Half the thrusters on an underwater vehicle turn the opposite way so that their torques cancel, and this is the left-handed propeller for them: 1,200 a year. It should give about 2 kgf at 4,500 rpm on no more than 0.15 N m, with 0.2 N m at peak, and must also run in reverse.

It fits over a rotor drum 27.5 mm across, from z = 2 to a flat end at z = 25 with a 0.7 mm chamfer. The end has two M2 threads on an 8 mm radius and, 45° from them, four 4 mm air vents on 8.5 mm that must stay open. The surrounding duct is 33 mm in radius at its narrowest. A fixed hub of 15.5 mm radius ends at z = -1, its arms reach z = 10 near the duct, and a fixed tail cone of 15 mm radius begins at z = 29; it is hollow, and open toward the propeller over a radius of 13 mm. It runs in fresh and salt water, with grit.

Thin blades at this load want a stiff plastic, so it is moulded in nylon with 30 % glass. Three blades of 64 mm and 48 mm pitch take 0.14 N m at 4,500 rpm and clear the duct by 1 mm.

Each blade spans 70° of the circle. Three leave gaps of 50°, so no blade hides another and the mould opens straight along the axis. Its halves shut on faces that lean 4°, and the hub under each blade is drafted the other way, because the opposite half forms it.

The hub is a cup over the drum, 1.1 to 1.2 mm thick at the side between the blades and 2.5 at the end. Blades are up to 2.5 mm thick along the axis at the root, which is 2.2 square to their faces, and 1.4 at the tip. They run into the hub in rounds of 1.2 mm. The cup's inside corner has a 0.7 mm round, which the drum's chamfer clears.

Two M2 screws drive it: 0.2 N m on an 8 mm radius is 12.5 N each. Their pan heads, 1.6 mm high, reach z = 29.1, inside the hollow of the tail cone. Four 4.2 mm holes lie over the vents.

The part in CadQuery (millimetres):

```python
"""Left propeller."""

import math
import cadquery as cq

ROTOR_VENT = (8.5, 4)
VENTS = 4
RING_D = 27.5
ROTOR_TOP = 25
PROP_R, PROP_PITCH, PROP_TOP, BLADE_Z, BLADES, PROP_SCREW_R = 32, 48, 27.5, 19.5, 3, 8
BLADE = [(-35, 27.5, 0.9, 0.8), (-27, 31, 1.7, 1.1), (-15, PROP_R, 2.3, 1.3), (0, PROP_R, 2.5, 1.4),
         (15, PROP_R, 2.2, 1.3), (27, PROP_R, 1.6, 1.05), (35, 31.6, 0.9, 0.8)]  # angle, tip radius, thickness along the axis at root and at tip
BLADE_ROOT, PROP_HUB_R, PROP_EDGE = 14.5, 15.35, 0.6
ROOT_BLEND, BLEND_RUN_OUT, CUP_BLEND = 1.2, 10, 0.7  # the round at a blade's root and the angle at which it meets the hub; the round inside the hub
SHUT_OFF = 4  # degrees that the mould's halves lean where they shut on each other
SIDES = (-1, 1)


def polar(radius, angle):
    return radius * math.cos(math.radians(angle)), radius * math.sin(math.radians(angle))


def outline(points, plane="XZ"):
    """A closed wire through the points; a third number is the radius of the arc that ends there (+ turns clockwise)."""
    wire = cq.Workplane(plane).moveTo(*points[0])
    for point in points[1:]:
        wire = wire.radiusArc(point[:2], point[2]) if len(point) > 2 else wire.lineTo(*point)
    return wire.close()


def blade_height(angle):
    return BLADE_Z + PROP_PITCH * angle / 360


def hub_radius(z, under=False):
    """The hub narrows toward its top; under a blade, where the core forms it, it is drafted the other way."""
    return PROP_HUB_R + (0.05 + 0.45 * z / PROP_TOP if under else -0.35 * z / (PROP_TOP - PROP_EDGE))


def blade_plane(hand, k, angle):
    turn = hand * angle + 360 * k / BLADES
    return cq.Plane(origin=(0, 0, 0), xDir=(*polar(1, turn), 0), normal=(*polar(1, turn - 90), 0))


def under_blade(hand, k):
    """The room between blade number k and the plane of the hub's mouth; its sides lean, so that the mould's halves shut on a taper."""
    lean = math.tan(math.radians(SHUT_OFF))
    first, last = [(angle + side * math.degrees(lean * blade_height(angle) / PROP_HUB_R), -0.5) for (angle, *_), side in zip((BLADE[0], BLADE[-1]), SIDES)]
    ribs = [first, *[(angle, blade_height(angle)) for angle, *_ in BLADE], last]
    return cq.Solid.makeLoft([outline([(BLADE_ROOT, -1), (PROP_R + 6, -1), (PROP_R + 6 - lean * (z + 1), z), (BLADE_ROOT, z)],
                                      blade_plane(hand, k, angle)).val() for angle, z in ribs], True)


def blade_section(angle, tip_r, root, tip):
    """A radial section of a blade; both faces run into the hub in a round."""
    z, (back, rise) = blade_height(angle), polar(ROOT_BLEND, BLEND_RUN_OUT)
    faces = []
    for side in SIDES:
        foot = hub_radius(z + side * root, side < 0) - 0.03
        face = z + side * (root + (tip - root) * (foot + back - BLADE_ROOT) / (tip_r - BLADE_ROOT)) / 2
        faces.append([(BLADE_ROOT, face + side * (ROOT_BLEND - rise)), (foot, face + side * (ROOT_BLEND - rise)), (foot + back, face), (tip_r, z + side * tip / 2)])
    (a, b, c, d), (h, g, f, e) = faces
    return [a, b, (*c, ROOT_BLEND), d, e, f, (*g, ROOT_BLEND), h]


hand = -1

# Under each blade the hub is drafted the other way
pads = cq.Workplane(obj=cq.Solid.makeCone(hub_radius(0, True), hub_radius(PROP_TOP, True), PROP_TOP)).intersect(
    cq.Compound.makeCompound([under_blade(hand, k) for k in range(BLADES)])
)

brim, seat = hub_radius(PROP_TOP - PROP_EDGE), RING_D / 2 + 0.08
propeller = outline([(PROP_HUB_R, 0), (brim, PROP_TOP - PROP_EDGE), (brim - PROP_EDGE, PROP_TOP, -PROP_EDGE), (0, PROP_TOP), (0, ROTOR_TOP),
                     (seat - CUP_BLEND, ROTOR_TOP), (seat, ROTOR_TOP - CUP_BLEND, CUP_BLEND), (RING_D / 2 + 0.5, 0)]).revolve(360, (0, 0, 0), (0, 1, 0))
propeller = propeller.union(pads)
for k in range(BLADES):
    blade = cq.Solid.makeLoft([outline(blade_section(*rib), blade_plane(hand, k, rib[0])).val() for rib in BLADE])
    propeller = propeller.union(cq.Workplane(obj=blade))

screws = cq.Workplane("XY").polarArray(PROP_SCREW_R, 0, 360, 2).circle(2.2 / 2).extrude(PROP_TOP + 1)
vents = cq.Workplane("XY").polarArray(ROTOR_VENT[0], 45, 360, VENTS).circle(ROTOR_VENT[1] / 2 + 0.1).extrude(PROP_TOP + 1)

result = propeller.cut(screws).cut(vents)
```
